Main half of the column that leads 40 mm balls up to a launcher's swinging head. A separate cover closes its left side. Datum: the rising balls' centreline (x 0, y 0); y rearward, z from the base's underside; mm.

- Balls enter from the rear at y 82, z 68, and leave forward at z 243.
- Base: M3 lugs at y 76, z 33.2 and 93.8, outer faces x ±27.4. This half takes the two at x 27.4, the cover the other two.
- Cover: ST2.9 x 13 screws, with 2.4 of its wall under their heads.
- Head gimbal: vertical axis at y −42; journals 6 mm at z 214.6 and 10 mm at z 271.4. Between them it is 54.2 high and 56 wide, and swings 15° each way.
- On its top journal, a lever hub 12.6 across, z 273.1 to 277.9.
- Sweep motor's plate: 1.21 thick, underside z 289.6, 43 wide, with side tabs from y −20.9 to −3.1.
- Two 1.2 mm motor wires run up from the base.
- Load: 30 N down, 176 ahead of the datum.
- Gimbal, motor and wires must stay put while the cover is off.
- 20,000 a year.

The brief wants a ball duct, bearings and a motor mount in one line, so I mould them together in ABS. Splitting the column down the middle would leave the drive balanced between two halves. Instead this shell is deep and the cover shallow.

The ribs for the gimbal's journals reach 7 mm past the axis and end in open slots. With the column laid on its right side these face up, so gimbal and lever stand in place before the cover goes on. Combs hold the motor plate the same way, and slotted ribs behind the duct hold the wires.

Most walls are 2.4 mm. The side wall folds in along the duct to x 21.6, close beside the ball, and ribs, about 2.4 mm thick at the root and 1.6 at the tip, form both walls of the lower bend and the roof of the upper one. A shallow recess in the front wall lets the lever's hub turn.

At the base lugs the load gives 30 x 0.252 = 7.5 N m. Over 60.6 mm of height and two sides, that is 62 N per lug. Six bosses, ending at x −16, take the cover's screws. Everything draws sideways, with 0.5 to 0.6° of draft on the deep ribs.

CAD program (CadQuery, mm):

```python
"""Column shell."""

from math import cos, radians, sin, tan
import cadquery as cq

WALL, THIN, DRAFT = 2.4, 2.0, 0.6
PILOT = 2.4
CLEAR = 3.2
WELL = 5.9
DUCT = 21.5
FEEDER_Y = 204
BASE_FRONT = -122
BASE_DRAFT = 2
SEAM = 53
LUG_Y = 76
LUG_Z = (33.2, 93.8)
LUG_OUT = 27.4
HEIGHT, FRONT, BACK, OVERHANG = 310, -25, 33, -51
FOOT_CREASE, FOOT_FRONT, FOOT_NOSE, CHIN, STEP, SHOULDER, TOP_BACK = 38, -17, 23, (198, 191), 215, 270, 14
FRONT_HALF, FOOT_HALF, BOX_HALF, TOP_HALF = 25, 15.4, 34.5, 23.5
SPREAD, BOX_TAPER = 0.08, -0.05  # how the half width grows rearward, below and above the step
BEND_R, DUCT_Z, UPPER_BEND_R, BARREL_Z = 80, 68, 42, 243
BEND_AT, UPPER_BEND_AT = (BEND_R, DUCT_Z + BEND_R), (-UPPER_BEND_R, BARREL_Z - UPPER_BEND_R)
GROOVE_FLAT, GROOVE_SLOPE = 4, 0.6
GROOVE_END, HUB_RELIEF = 1.7, 0.5  # the wall that ends the groove at the base; depth of the recess in the front wall for the sweep lever's hub
WINDOW, LEFT_OUT = 27.2, -36  # half the window's height; where the draft of the column starts
COLUMN_SCREWS = [(9, 302.5), (-41, 282.5), (25.8, 205.5), (-43, 205.5), (-17.6, 107.5), (8.4, 30)]
BOSS_TIES = [(60, 2.4), (180, 4.6), (0, 2), (180, 2.7), (180, 2.2)]  # way to the nearest wall, and how far the boss is cored toward it
COLUMN_JOINT, RIB_END, DUCT_RIB, DUCT_END = -16, -12, 2.5, 83  # the last: how far roof and rails follow the upper bend
WIRE_X = -9
WIRE_Y = 29.6
WIRE_SLOT = 1.5
WIRE_BENDS = (245, 210)
WIRE_HEIGHTS = (150, 266)
SWEEP_Y = -UPPER_BEND_R
PIN_D = 6
TOP_PIN_D = 10
SQUARE_H = 4.8
SEAT_DEEP = 7
LEVER_Z = 273.1
LEVER_HUB = 12.6
PLATE_Z = 289.6
PLATE_T = 1.21
PLATE_HALF = 21.5
COMB_Y = (-22, -2)
COMB_TIP = 9


def polar(r, angle, centre=(0, 0)):
    return centre[0] + r * cos(radians(angle)), centre[1] + r * sin(radians(angle))


def slope(angle):
    return tan(radians(angle))


def level(z):
    return cq.Plane.named("XY", (0, 0, z))


def across(x):
    return cq.Plane.named("YZ", (x, 0, 0))


def turns(corners, z=0):
    """Each corner as a point, with the directions into and out of it, and its radius."""
    points = [cq.Vector(c[0], c[1], z) for c in corners]
    for i, c in enumerate(corners):
        into, out = points[i] - points[i - 1], points[(i + 1) % len(points)] - points[i]
        yield points[i], into.normalized(), out.normalized(), c[2] if len(c) > 2 else 0


def shrink(corners, inset):
    """The corners (counterclockwise) of the outline that runs inside the given one."""
    inner = []
    for corner, a, b, r in turns(corners):
        p = corner + cq.Vector(-a.y - b.y, a.x + b.x, 0) * (inset / (1 + a.dot(b)))
        convex = a.cross(b).z > 0
        inner.append((p.x, p.y, (r - inset if convex else r + inset) if r else 0))
    return inner


def outline(corners, z=0):
    """A wire through corners (u, v), or (u, v, radius) where one is rounded."""
    rounds = []
    for corner, a, b, r in turns(corners, z):
        half = a.getAngle(b) / 2
        middle = corner + (b - a).normalized() * (r / cos(half) - r)
        rounds.append((corner - a * (r * tan(half)), middle, corner + b * (r * tan(half)), r))
    edges = []
    for i, (start, middle, end, r) in enumerate(rounds):
        edges.append(cq.Edge.makeLine(rounds[i - 1][2], start))
        if r:
            edges.append(cq.Edge.makeThreePointArc(start, middle, end))
    return cq.Wire.assembleEdges(edges)


def rectangle(u0, u1, v0, v1):
    return [(u0, v0), (u1, v0), (u1, v1), (u0, v1)]


def drafted(corners, plane, height, draft=DRAFT):
    """The outline, laid on a plane and extruded (backward if height is negative), narrowing as it goes."""
    foot, tip = outline(corners), outline(shrink(corners, abs(height) * slope(draft)), height)
    return cq.Workplane(obj=cq.Solid.makeLoft([foot, tip], True).moved(cq.Location(plane)))


def link(plane, length, width, height, draft):
    """A drafted slot that starts at the plane's origin and runs along its x."""
    narrowing = 2 * abs(height) * slope(draft)
    return (
        cq.Workplane(plane)
        .center(length / 2, 0)
        .slot2D(length + width, width)
        .workplane(offset=height)
        .slot2D(length + width - narrowing, width - narrowing)
        .loft(ruled=True)
    )


def posts(spots, d, plane, height, draft=DRAFT):
    """Round bosses or holes, of diameter d where they stand on the plane."""
    way = plane.zDir * (1 if height > 0 else -1)
    solids = []
    for spot in spots:
        foot = plane.toWorldCoords(spot)
        if draft:
            solids.append(cq.Solid.makeCone(d / 2, d / 2 - abs(height) * slope(draft), abs(height), foot, way))
        else:
            solids.append(cq.Solid.makeCylinder(d / 2, abs(height), foot, way))
    return cq.Workplane(obj=cq.Compound.makeCompound(solids))


def rib(v0, v1, height, draft):
    """Cross section (x, v) of a drafted rib that stands on the plane x = 36."""
    inset = abs(height) * slope(draft)
    return [(36, v0), (36, v1), (36 + height, v1 - inset), (36 + height, v0 + inset)]


def bend(centre, a0, a1, section):
    """A section (x, radius), turned about a centre (y, z)."""
    plane = cq.Plane(origin=(0, *centre), xDir=(1, 0, 0), normal=(0, *polar(1, a0 + 90)))
    return cq.Workplane(plane).polyline(section).close().revolve(a1 - a0, (0, 0, 0), (1, 0, 0))


def arc_band(centre, r0, r1, a0, a1, height, draft=DRAFT):
    """A curved rib on the plane x = 36, its ends drafted too."""
    sector = [centre, polar(2 * r1, a0, centre), polar(2 * r1, a1, centre)]
    return bend(centre, a0 - 5, a1 + 5, rib(r0, r1, height, draft)).intersect(drafted(sector, across(36), height, draft))


REAR = FEEDER_Y + BASE_FRONT - 0.05


def column_profile(inset=0.0):
    """The column seen from the side; with an inset it runs on past the base's front, where the column is open."""
    top, lean = DUCT_Z + BACK, slope(BASE_DRAFT)
    rear = [(REAR + 15, 0), (REAR + 15, top)] if inset else [(REAR + SEAM * lean, 0), (REAR, SEAM, 300), (REAR + (top - SEAM) * lean, top)]
    edge = 0 if inset else 1.5
    corners = [
        (BACK, SHOULDER + 2, 8),
        (TOP_BACK, HEIGHT, edge),
        (OVERHANG, HEIGHT, edge),
        (OVERHANG, CHIN[0], edge),
        (FRONT, CHIN[1], 2),
        (FRONT, FOOT_NOSE, 8),
        (FOOT_FRONT, 0, edge),
        *rear,
        (BACK, top, BEND_R - BACK),
    ]
    return shrink(corners, inset)


def column_prism(inset=0.0):
    return drafted(column_profile(inset), across(LEFT_OUT), -2 * LEFT_OUT)


def rearward(corners, length, lean):
    """An outline (x, z), extruded rearward from y = -90 while it drifts to the right by lean."""
    wire = outline(corners).moved(cq.Location(cq.Plane.named("XZ", (0, -90, 0))))
    return cq.Workplane(obj=cq.Solid.extrudeLinear(cq.Face.makeFromWires(wire), cq.Vector(lean * length, length, 0)))


def flank(inset=0.0, side=1):
    """All that lies within the column's right side (left: side = -1): its facets, the step, and the groove along the duct."""
    far, deep = -60, DUCT + WALL + 0.1 - inset
    foot, top = (FRONT_HALF - FOOT_HALF) / FOOT_CREASE, (BOX_HALF - TOP_HALF) / (HEIGHT - SHOULDER)
    x = FRONT_HALF - inset + SPREAD * (-90 - FRONT)
    lower = [(far, -40), (x - foot * (FOOT_CREASE + 40), -40), (x, FOOT_CREASE), (x, STEP + 15), (far, STEP + 15)]
    x = BOX_HALF - inset + BOX_TAPER * (-90 - OVERHANG)
    upper = [(far, 186), (x - 6, 186), (x, STEP - 2), (x, SHOULDER), (x - top * 80, SHOULDER + 80), (far, SHOULDER + 80)]
    wide = GROOVE_FLAT + 14 / GROOVE_SLOPE
    section = [(deep, -GROOVE_FLAT), (deep + 14, -wide), (deep + 14, wide), (deep, GROOVE_FLAT)]
    end = cq.Plane(origin=(deep, REAR - WALL + min(inset, GROOVE_END) - 0.5, 0), xDir=(0, 0, 1), normal=(-0.05, 1, 0))
    groove = (
        cq.Workplane(level(BEND_AT[1]))
        .polyline(section)
        .close()
        .extrude(STEP + 20 - BEND_AT[1])
        .polyline(section)
        .close()
        .revolve(93, (0, BEND_AT[0], 0), (1, BEND_AT[0], 0))
        .cut(cq.Workplane(end).rect(400, 400).extrude(50))
    )
    step = [(-22 - inset, STEP + 1 + inset), (-37 - inset, 170), (60, 170), (60, STEP + 1 + inset)]
    box = rearward(upper, 128, BOX_TAPER).cut(drafted(step, across(36), -16, 8))
    part = rearward(lower, 215, SPREAD).cut(groove).union(box)
    return part if side > 0 else part.mirror("YZ")


SEATS = [(BARREL_Z - WINDOW - WALL / 2, FRONT - 2.5, PIN_D + 0.25), (BARREL_Z + WINDOW + WALL / 2, SWEEP_Y + 10, TOP_PIN_D + 0.25)]  # the gimbal's: height, rear edge and bore


def side_fittings():
    """What the shell carries inside: ribs for the gimbal's seats, a guide rail in the upper bend, combs for the motor plate, pads for the base's lugs.
    The shell's seats and combs are the deep ones: the sweep drive stands in them by itself while the cover is off."""
    wall = across(36)
    fittings = [drafted(rectangle(OVERHANG + 1, back, z - 1.55, z + 1.55), wall, -(35.95 + SEAT_DEEP), 0.55) for z, back, _ in SEATS]
    fittings.append(arc_band(UPPER_BEND_AT, UPPER_BEND_R - 1, UPPER_BEND_R + 1, 14, DUCT_END, DUCT - 36))
    low, high, tip = PLATE_Z - 0.05, PLATE_Z + PLATE_T + 0.1, COMB_TIP
    comb = [(36, low - 4), (tip, low - 3), (tip, low - 0.4), (PLATE_HALF + 0.2, low + 0.05), (PLATE_HALF + 0.2, high - 0.05), (tip, high + 0.4), (tip, high + 3), (36, high + 4)]
    for y in COMB_Y:
        teeth = cq.Workplane("XZ", origin=(0, y, 0)).polyline(comb).close().extrude(2, both=True)
        fittings.append(teeth.intersect(drafted(rectangle(y - 1, y + 1, 270, 305), wall, -30)))
    fittings.append(posts([(LUG_Y, z) for z in LUG_Z], 9, wall, LUG_OUT - 36))
    return fittings


def side_holes():
    lugs = [(LUG_Y, z) for z in LUG_Z]
    holes = [
        posts(lugs, WELL + 0.1, across(36), LUG_OUT + THIN - 36),
        posts(lugs, CLEAR + 0.2, across(LUG_OUT - 1), 4, 0),
    ]
    for z, _, bore in SEATS:
        holes.append(posts([(0, SWEEP_Y)], bore, level(z - 2), 4, 0))
        holes.append(drafted(rectangle(SWEEP_Y - bore / 2, SWEEP_Y + bore / 2, z - 2, z + 2), across(0), -SEAT_DEEP - 0.1, -3))
    return holes


def rear_wall(thickness, height, draft):
    """The duct's rear wall, from the lower bend to the end of the upper one."""
    lower = bend(BEND_AT, 180, 256 + 5, rib(BEND_R - DUCT - thickness + 0.3, BEND_R - DUCT + 0.3, height, draft))
    upright = (
        cq.Workplane(level(BEND_AT[1]))
        .polyline(rib(DUCT - 0.3, DUCT + thickness - 0.3, height, draft))
        .close()
        .extrude(UPPER_BEND_AT[1] - BEND_AT[1])
    )
    upper = bend(UPPER_BEND_AT, 0, DUCT_END + 5, rib(UPPER_BEND_R + DUCT - 0.3, UPPER_BEND_R + DUCT + thickness - 0.3, height, draft))
    # two sides of this outline are the wall's drafted ends
    ends = [polar(120, DUCT_END, UPPER_BEND_AT), UPPER_BEND_AT, polar(120, 256, BEND_AT), BEND_AT]
    return lower.union(upright).union(upper).intersect(drafted(ends, across(36), height, draft))


def duct_ribs():
    """The outer and the inner wall of the ball's way."""
    return [
        arc_band(BEND_AT, BEND_R + DUCT - 0.3, BEND_R + DUCT + DUCT_RIB - 0.3, 203, 270.8, RIB_END - 36, 0.52),
        rear_wall(DUCT_RIB, RIB_END - 36, 0.52),
    ]


WIRE_COMBS = [(*polar(BEND_R - WIRE_Y, angle, BEND_AT), angle - 180) for angle in WIRE_BENDS] + [(WIRE_Y, z, 0) for z in WIRE_HEIGHTS]  # place, and way to the back wall
WIRE_BOSS = COLUMN_SCREWS[2]  # the wires pass behind it
SPIGOTS = [spot for spot in COLUMN_SCREWS if spot != WIRE_BOSS]


def comb_plane(x, y, z, way):
    return cq.Plane(origin=(x, y, z), xDir=(0, *polar(1, way)), normal=(1, 0, 0))


def column_window():
    half = [(OVERHANG - 5, WINDOW + 0.4), (FRONT - 2, WINDOW + 0.4), (FRONT - 2, WINDOW - 2), (SWEEP_Y, WINDOW - 2)]  # it spares the duct's roof and rail
    corners = [(y, BARREL_Z - z) for y, z in half] + [(y, BARREL_Z + z) for y, z in reversed(half)]
    return drafted(corners, across(LEFT_OUT), -2 * LEFT_OUT).intersect(flank(WALL))


def make_column_shell():
    ties = [(comb_plane(36, *spot, way), reach) for spot, (way, reach) in zip(COLUMN_SCREWS, BOSS_TIES)]
    inside = column_prism(WALL)

    room = inside.intersect(flank(WALL))
    hub = rectangle(OVERHANG + WALL - HUB_RELIEF, SWEEP_Y, LEVER_Z - 0.7, LEVER_Z + SQUARE_H + 0.9)
    room = room.union(drafted(hub, across(LEFT_OUT), LEVER_HUB / 2 - LEFT_OUT))
    for wall in duct_ribs():
        room = room.cut(wall)
    for comb in WIRE_COMBS:
        room = room.cut(drafted(rectangle(-7.4, 2.5, -1.15, 1.15), comb_plane(36, *comb), RIB_END - 36, 0.52))
    for fitting in side_fittings():
        room = room.cut(fitting)
    room = room.cut(posts(COLUMN_SCREWS, 8.4, across(36), COLUMN_JOINT - 36, 0.52))
    for tie, _ in ties:
        room = room.cut(drafted(rectangle(0, 9, -3.9, 3.9), tie, -39 - WALL, 0.52))
    for comb in (*WIRE_COMBS, (WIRE_Y, WIRE_BOSS[1], 0)):  # for the sweep motor's wires
        slot = drafted(rectangle(-WIRE_SLOT / 2 - 0.1, 3, -5, 5), comb_plane(COLUMN_JOINT - 1, *comb), WIRE_X + 2.5 - COLUMN_JOINT)
        room = room.union(slot.intersect(inside))

    part = column_prism().intersect(flank()).intersect(flank(WALL, -1)).cut(room).cut(column_window())
    for tie, reach in ties:
        part = part.cut(link(tie, reach, 4.8, -39, 0.52))
    part = part.cut(posts(COLUMN_SCREWS[len(ties):], 4.8, across(36), -39, 0.52))
    part = part.cut(posts(COLUMN_SCREWS, PILOT, across(COLUMN_JOINT), 11.6, 0.52))  # for screws that form their own thread
    part = part.cut(posts(SPIGOTS, 5.4, across(COLUMN_JOINT), 1.3, 3))
    for hole in side_holes():
        part = part.cut(hole)
    return part


result = make_column_shell()
```
